- Inside a track's loop, it carries the two upper rollers and ties the outer ends of three lower roller pins. One design should serve both sides; 120 a year.
- Datum: hull wall, midway between the wheels, at ground level. x outward, y along, z up, mm.
- Hull wall: M5 threads at z 280, y ±60 and ±180.
- Upper rollers' forks: feet 80 × 44 at x 55, y ±140, underside at z 262; two M5 screws each, 36 apart across the track.
- Lower pins end at x 93, z 78, y −120, 0 and 120, with M6 threads.
- Wheels: pitch radius 156, rims 153.5, at y ±338.5, z 167; outer faces at x 91. The lower track's teeth reach z 20.
- Each upper roller presses down with 205 N at full track pull.
- Mud, stones, rain.

Shelf and tie become one bent sheet: 2 mm 5052-H32, which takes tight bends, 400 mm long with two bends of 4 mm inner radius. A 30 mm lip screws to the hull, the shelf runs out at z 262, and a skirt drops to z 45, 25 mm above the track's teeth.

The skirt is screwed to the three pins' ends. That props the shelf's outer edge, so the rollers' 205 N doesn't hang on the lip alone, and it steadies the pins in return.

The skirt's ends are cut back on the wheels' 156 mm pitch radius, 2.5 mm clear of the rims, and the skirt stands 2 mm outside the wheels' faces. Three long slots, 5 mm wide, run along it. Self-clinching M5 nuts under the shelf take the forks' screws, since 2 mm sheet is too thin for threads. All holes are symmetrical about the middle, so the same piece, turned round, fits the other side.

The model, in CadQuery:

```python
"""Side frame. x runs outward from the robot's middle, with the hull wall at 188, y from halfway between the wheels, z up from the ground."""

import math
import cadquery as cq

CLEAR = {3: 3.4, 4: 4.5, 5: 5.5, 6: 6.6, 8: 9}  # ISO 273 clearance holes
CLINCH_HOLE = 6.4


def grid(xs, ys):
    return [(x, y) for x in xs for y in ys]


def both(size):
    return -size, size


TRACK_PITCH, WHEEL_TEETH = 35, 28
WHEEL_R = WHEEL_TEETH * TRACK_PITCH / (2 * math.pi)  # pitch radius
AXLE_Z, WHEELBASE = 167, 677
MAIN_X = 243
TOP_ROLLER_SPAN = 280
ROAD_ROLLER_Z = 78
ROAD_ROLLER_STEP = 120
ROAD_ROLLER_Y = [WHEELBASE / 2 + k * ROAD_ROLLER_STEP for k in (-1, 0, 1)]
HULL_HALF = 188
FRAME_OUT, SHELF_Z, SKIRT_Z, FRAME_LIP, FRAME_LENGTH, FRAME_T = 283, 262, 45, 30, 400, 2
FRAME_SCREW_Y, FRAME_SCREW_Z = (-180, -60, 60, 180), 280
FORK_SCREWS = both(18)
BEND_R = 4
FRAME_SECTION = [
    (HULL_HALF, SHELF_Z + FRAME_LIP),
    (HULL_HALF, SHELF_Z - FRAME_T),
    (FRAME_OUT - FRAME_T, SHELF_Z - FRAME_T),
    (FRAME_OUT - FRAME_T, SKIRT_Z),
    (FRAME_OUT, SKIRT_Z),
    (FRAME_OUT, SHELF_Z),
    (HULL_HALF + FRAME_T, SHELF_Z),
    (HULL_HALF + FRAME_T, SHELF_Z + FRAME_LIP),
]
FORK_NUTS = grid([MAIN_X + x for x in FORK_SCREWS], both(TOP_ROLLER_SPAN / 2))


def bend(x, z):
    """Picks the long edge at this corner of the section."""
    return cq.selectors.NearestToPointSelector((x, 0, z))


SKIRT_SLOTS = ((SHELF_Z - 40, 250), (128, 280), (108, 300))  # height and length

frame = (
    cq.Workplane("XZ")
    .polyline(FRAME_SECTION)
    .close()
    .extrude(FRAME_LENGTH / 2, both=True)
    .edges("|Y")
    .edges(bend(HULL_HALF, SHELF_Z - FRAME_T) + bend(FRAME_OUT, SHELF_Z))
    .fillet(BEND_R + FRAME_T)
    .edges("|Y")
    .edges(bend(HULL_HALF + FRAME_T, SHELF_Z) + bend(FRAME_OUT - FRAME_T, SHELF_Z - FRAME_T))
    .fillet(BEND_R)
)

skirt_holes = (
    cq.Workplane("YZ", origin=(FRAME_OUT, 0, 0))
    .pushPoints(grid(both(WHEELBASE / 2), [AXLE_Z]))
    .circle(WHEEL_R)
    .pushPoints(grid([y - WHEELBASE / 2 for y in ROAD_ROLLER_Y], [ROAD_ROLLER_Z]))
    .circle(CLEAR[6] / 2)
)
for z, length in SKIRT_SLOTS:
    skirt_holes = skirt_holes.pushPoints([(0, z)]).slot2D(length, 5)
frame = frame.cut(skirt_holes.extrude(-FRAME_T))

frame_screws = (
    cq.Workplane("YZ", origin=(HULL_HALF, 0, 0))
    .pushPoints(grid(FRAME_SCREW_Y, [FRAME_SCREW_Z]))
    .circle(CLEAR[5] / 2)
    .extrude(FRAME_T)
)
fork_nuts = (
    cq.Workplane("XY", origin=(0, 0, SHELF_Z))
    .pushPoints(FORK_NUTS)
    .circle(CLINCH_HOLE / 2)
    .extrude(-FRAME_T)
)

result = frame.cut(frame_screws).cut(fork_nuts)
```
